One cross member serves three places in the welded frame of a food machine: the front and the back of its floor rectangle, and the top bar between two posts. The frame is 750 mm wide outside, and at both ends the member meets a 40 mm square one at right angles, flush on all faces, with no open end where wash water could collect. As the top bar it carries up to 1 kN at mid-length; people carry the machine upstairs, so weight counts, and 300 are needed a year.

Flush corners with 40 mm neighbours call for a 40 x 40 mm section, and washing for 304 stainless. I use box tube with a 2 mm wall.

The top bar is the worst case. Taken as simply supported over 710 mm between the posts' centres, 1 kN gives 1,000 x 710 / 4 = 178 Nm. The section modulus is about 3,500 mm³, so the stress is about 50 MPa and a thicker wall would only add weight.

Both ends are sawn at 45 degrees, leaning opposite ways: 750 mm on the long side, 670 mm on the short one. The mitres close the tube's ends without caps, and the TIG seam runs round the whole corner. With no holes or other features, the same piece fits all three places.

The model, in OpenSCAD:

```openscad
// Long rail.

$fn = 96;

STAND_W = 750;
BAR = 40;
BAR_WALL = 2;
LENGTH = STAND_W - BAR;

module bar(size, radius) {
    offset(r = radius)
        square(size - 2 * radius, center = true);
}

module tube() {
    translate([0, 0, -BAR])
        linear_extrude(height = LENGTH + 2 * BAR)
            difference() {
                bar(BAR, 2 * BAR_WALL);
                bar(BAR - 2 * BAR_WALL, BAR_WALL);
            }
}

// 45 degree mitres at both ends, long side on +X
module mitred() {
    rotate([90, 0, 0])
        linear_extrude(height = 2 * BAR, center = true)
            polygon([
                [-BAR, BAR],
                [BAR, -BAR],
                [BAR, LENGTH + BAR],
                [-BAR, LENGTH - BAR]
            ]);
}

intersection() {
    tube();
    mitred();
}
```
